This tub holds a robot vacuum's dust, at least 400 ml and 150 g, visibly, under 5 kPa of suction. Measure y forward from the centre of its well's round front, z from the well's floor. The D-shaped well is 149.6 mm wide at z 47.5, narrows downward by 1° a side, and ends at y −49.6. Above z 47.5 it widens, to y −54.3 at the rear; in front, a pocket 21 mm wide, out to y 80.2 and down to z 35.3, makes room for the lid's tab and its hooks. Behind y 7.7 the well's floor rises to z 24.2; foam there, squeezed to 2 mm, rings a 22 mm fan port at y −31. Air enters through the tub's own 59° slope through y 48, z −4, by a port 40.6 mm wide, from y 55 to 65.8. Foam squeezed to 1.4 mm parts this slope from the well's, and a rubber flap glued on inside shuts the port when the fan stops. Magnets of 8 mm pull at x ±56, y −4. A 100 x 22 mm filter with a 1.8 mm foam collar hangs from z 47 at y −30.5. The lid seals at z 55.9; its 8 mm eyes hook on at x ±30, z 50.4, its front tab's 8.8 mm window at z 41. Yearly: 100,000.

The dust must show and the tub will be dropped, so it is moulded in smoked polycarbonate, with walls of 2 mm, and 1.5 mm at the rear. The rear wall is about 30 mm high. Even if only its foot holds it, 5 kPa puts no more than 3 x 0.005 x (30/1.5)², or 6 MPa, on it. From sharp inside edges polycarbonate cracks when it is dropped, so walls, step, slope and floors meet one another in radii of 1 mm, half the wall. The hollow corner underneath, between step and rear floor, has the same radius, and so has the step's edge above it. The feet of the chimney and of the magnets' bosses are still sharp, and need radii of 0.5 mm before the mould is made.

The tub follows the well: deep in front, and with a second floor at z 26.2 over the fan's foam. With the lid on it should hold about 420 ml, still to be measured.

A chimney rises from the rear floor round the fan's port. It keeps dust off the port and takes the filter. Its inside stands 1.2 mm off the filter, so the 1.8 mm collar is squeezed by a third and seals. Two bosses hold magnets opposite those in the well.

At the rear, two lugs 7.4 mm wide enter the lid's eyes. In front, two thin hooks catch the lid's tab by 0.8 mm. They are square below and slope above, so the lid clicks shut and a finger frees it.

The part in build123d (millimetres):

```python
"""Bin tub. The brief's y 0 and z 0 lie at y -46 and z 21 here."""

from math import atan2, cos, degrees, radians, sin, sqrt, tan
from build123d import *

SIDES = (1, -1)  # right, left
DRAFT, RIB_DRAFT = 1, 0.5
WALL = 2.2
BIN_Y, TUB_R, TUB_REAR, TUB_CORNER, TUB_WALL = -46, 74, -95, 18, 2
TUB_ROUND = 1  # from sharp inside edges the tub would crack when dropped
LID_TOP = 80.5
WELL_PLAY = 0.8
WELL_LOW, WELL_HIGH, WELL_STEP = 21, 45.2, -38.3  # its two floors
SEAL_GAP = 2
GASKET_GAP = 1.4
TUB_HIGH, TUB_TOP = WELL_HIGH + SEAL_GAP, LID_TOP - WALL
HINGE_X, HINGE_Z, HINGE_W, HINGE_REACH = 30, 71.4, 8, 4.4  # two eyes of the lid swing on lugs at the tub's rear
LATCH_GAP = 3.95
LATCH_Z = 62
LATCH_CATCH = 0.8
LATCH_HOOK_X = 3
BIN_MAGNETS = [(s * 56, -50) for s in SIDES]  # they draw the bin onto its gaskets
SLANT_AT, SLANT = (2, 17), 59  # y and z of a point on the tub's sloping nose, and its slope
PORT_W, PORT_Y = 40.6, (9, 19.8)
FILTER_W = 100
FILTER_Y = (-87.5, -65.5)
FILTER_Z = (52, 68)
FILTER_PLAY = 1.2
CHIMNEY_WALL = 1.8
FAN_Y = -77
FAN_PORT_D = 22
MAGNET = (8, 3)


def polar(r, angle, x=0, y=0):
    return x + r * cos(radians(angle)), y + r * sin(radians(angle))


def oblong(x0, x1, y0, y1, r=0):
    with BuildSketch() as outline:
        with Locations(((x0 + x1) / 2, (y0 + y1) / 2)):
            RectangleRounded(x1 - x0, y1 - y0, r) if r else Rectangle(x1 - x0, y1 - y0)
    return outline.sketch


def figure(points, r=0):
    """A polygon, anticlockwise, with rounded corners."""
    points = list(points)
    if sum(a[0] * b[1] - b[0] * a[1] for a, b in zip(points, points[1:] + points[:1])) < 0:
        points.reverse()
    with BuildSketch() as outline:
        Polygon(*points, align=None)
        if r:
            fillet(outline.vertices(), r)
    return outline.sketch


def prism(outline, root, tip, draft=DRAFT):
    """The outline at height root, narrowing by the draft toward tip."""
    face = outline.face()
    face = face if face.normal_at().Z > 0 else -face
    rise = Vector(0, 0, abs(tip - root))
    solid = Solid.extrude_taper(face, rise, draft) if draft else Solid.extrude(face, rise)
    return Pos(0, 0, root) * (solid if tip > root else solid.mirror(Plane.XY))


def blend(*sections):
    """A ruled solid through (outline, z) sections."""
    return Solid.make_loft([Pos(0, 0, z) * outline.face().outer_wire() for outline, z in sections], ruled=True)


def taper(d0, z0, d1, z1, x=0, y=0):
    axis = Plane((x, y, z0), x_dir=(1, 0, 0), z_dir=(0, 0, z1 - z0))
    return Solid.make_cylinder(d0 / 2, abs(z1 - z0), axis) if d0 == d1 else Solid.make_cone(d0 / 2, d1 / 2, abs(z1 - z0), axis)


def rod(d, z0, z1, x=0, y=0):
    return taper(d, z0, d, z1, x, y)


def boss(d, tip, root, x=0, y=0, draft=RIB_DRAFT):
    """A round post, or the core pin of a hole: d at its tip, wider toward its root."""
    return taper(d, tip, d + 2 * abs(root - tip) * tan(radians(draft)), root, x, y)


def brick(x0, x1, y0, y1, z0, z1):
    return Solid.make_box(x1 - x0, y1 - y0, z1 - z0, Plane((x0, y0, z0)))


def port_outline(grow=0):
    return oblong(-PORT_W / 2 - grow, PORT_W / 2 + grow, PORT_Y[0] - grow, PORT_Y[1] + grow, 3 + grow)


def slant_plane(out=0):
    """The tub's sloping nose, moved outward; its z points into the bin and its y up the slope."""
    return Plane((0, *SLANT_AT), x_dir=(1, 0, 0), z_dir=(0, -sin(radians(SLANT)), cos(radians(SLANT)))).offset(-out)


def beyond_slant(out, inside=False):
    return slant_plane(out) * brick(-90, 90, -30, 100, 0 if inside else -50, 50 if inside else 0)


def dee(grow=0, rear=None):
    """The outline of the bin, grown all round."""
    r, rear = TUB_R + grow, TUB_REAR - grow * 0.75 if rear is None else rear
    corner = TUB_CORNER + grow * 0.75
    cy = rear + corner
    cx = sqrt((r - corner) ** 2 - (cy - BIN_Y) ** 2)
    turn = degrees(atan2(cy - BIN_Y, cx))
    arc = [(cx, rear), polar(corner, (turn - 90) / 2, cx, cy), polar(r, turn, 0, BIN_Y)]
    with BuildSketch() as outline:
        with BuildLine():
            Line((-cx, rear), arc[0])
            ThreePointArc(*arc)
            ThreePointArc(arc[2], (0, BIN_Y + r), (-arc[2][0], arc[2][1]))
            ThreePointArc(*[(-x, y) for x, y in reversed(arc)])
        make_face()
    return outline.sketch


def bin_shape(grow, top, low, high, step, out, hollow=False):
    """A tub with a deep front, a shallow rear over the fan and a sloping nose; a hollow has all edges below its rim rounded."""
    off_step = lambda edge: (edge @ 0.5 - Vector(0, step, high)).length
    with BuildPart() as shape:
        add(prism(dee(grow), top, low))
        add(prism(oblong(-100, 100, -130, step + (high - low + 1) * tan(radians(DRAFT))), low - 1, high), mode=Mode.SUBTRACT)
        add(beyond_slant(out), mode=Mode.SUBTRACT)
        fillet([e for e in shape.edges() if off_step(e) < 0.1], TUB_ROUND)  # between step and rear floor
        if hollow:
            fillet([e for e in shape.edges() if off_step(e) > 2 and e.bounding_box().max.Z < top - 1], TUB_ROUND)
    return shape.part


def filter_outline(grow=0):
    return oblong(-FILTER_W / 2 - grow, FILTER_W / 2 + grow, FILTER_Y[0] - grow, FILTER_Y[1] + grow, 3 + grow)


def bin_port():
    return blend((port_outline(0.4), 20), (port_outline(), 54))


def latch_place():
    """x runs outward from the tub's front wall."""
    return Pos(0, BIN_Y + TUB_R) * Rot(0, 0, 90)


def hinge_places():
    """x runs outward from the tub's rear wall."""
    return [Pos(s * HINGE_X, TUB_REAR) * Rot(0, 0, -90) for s in SIDES]


def latch_hooks():
    """Two fins, square below; their long slope leads the lid's tab over them."""
    reach = LATCH_GAP + LATCH_CATCH
    fin = figure([(-1, LATCH_Z), (reach, LATCH_Z), (reach, LATCH_Z + 0.6), (-1, TUB_TOP - GASKET_GAP - 1)]).face()
    return [latch_place() * Solid.extrude(Plane.XZ.offset(s * LATCH_HOOK_X + 0.9) * fin, (0, 1.8, 0)) for s in SIDES]


lean = (TUB_TOP - HINGE_Z) * tan(radians(DRAFT))
lug = figure([(-1, HINGE_Z), (HINGE_REACH, HINGE_Z), (HINGE_REACH, HINGE_Z + 1.2), (-1, HINGE_Z + 2.4)]).face()
with BuildPart() as tub:
    add([bin_shape(0, HINGE_Z, WELL_LOW, TUB_HIGH, WELL_STEP + WELL_PLAY, 0), prism(dee(), HINGE_Z, TUB_TOP - GASKET_GAP)])
    add(latch_hooks() + [place * Solid.extrude(Plane.XZ.offset(HINGE_W / 2 - 0.3) * lug, (0, HINGE_W - 0.6, 0)) for place in hinge_places()])
    add(bin_shape(lean - TUB_WALL, TUB_TOP, WELL_LOW + TUB_WALL, TUB_HIGH + TUB_WALL, WELL_STEP + WELL_PLAY + TUB_WALL, -TUB_WALL, hollow=True), mode=Mode.SUBTRACT)
    # A chimney keeps the dust from the fan's port and takes the filter
    add(prism(filter_outline(FILTER_PLAY + CHIMNEY_WALL), TUB_HIGH + 1, FILTER_Z[1], RIB_DRAFT))
    add([boss(MAGNET[0] + 3.4, TUB_HIGH + MAGNET[1] + 1.6, TUB_HIGH + 1, *at) for at in BIN_MAGNETS])
    add([rod(MAGNET[0] + 0.1, TUB_HIGH, TUB_HIGH + MAGNET[1], *at) for at in BIN_MAGNETS], mode=Mode.SUBTRACT)
    add([prism(filter_outline(FILTER_PLAY), FILTER_Z[1], TUB_HIGH + TUB_WALL, RIB_DRAFT), rod(FAN_PORT_D, TUB_HIGH, TUB_HIGH + TUB_WALL, 0, FAN_Y), bin_port()], mode=Mode.SUBTRACT)

result = tub.part
```
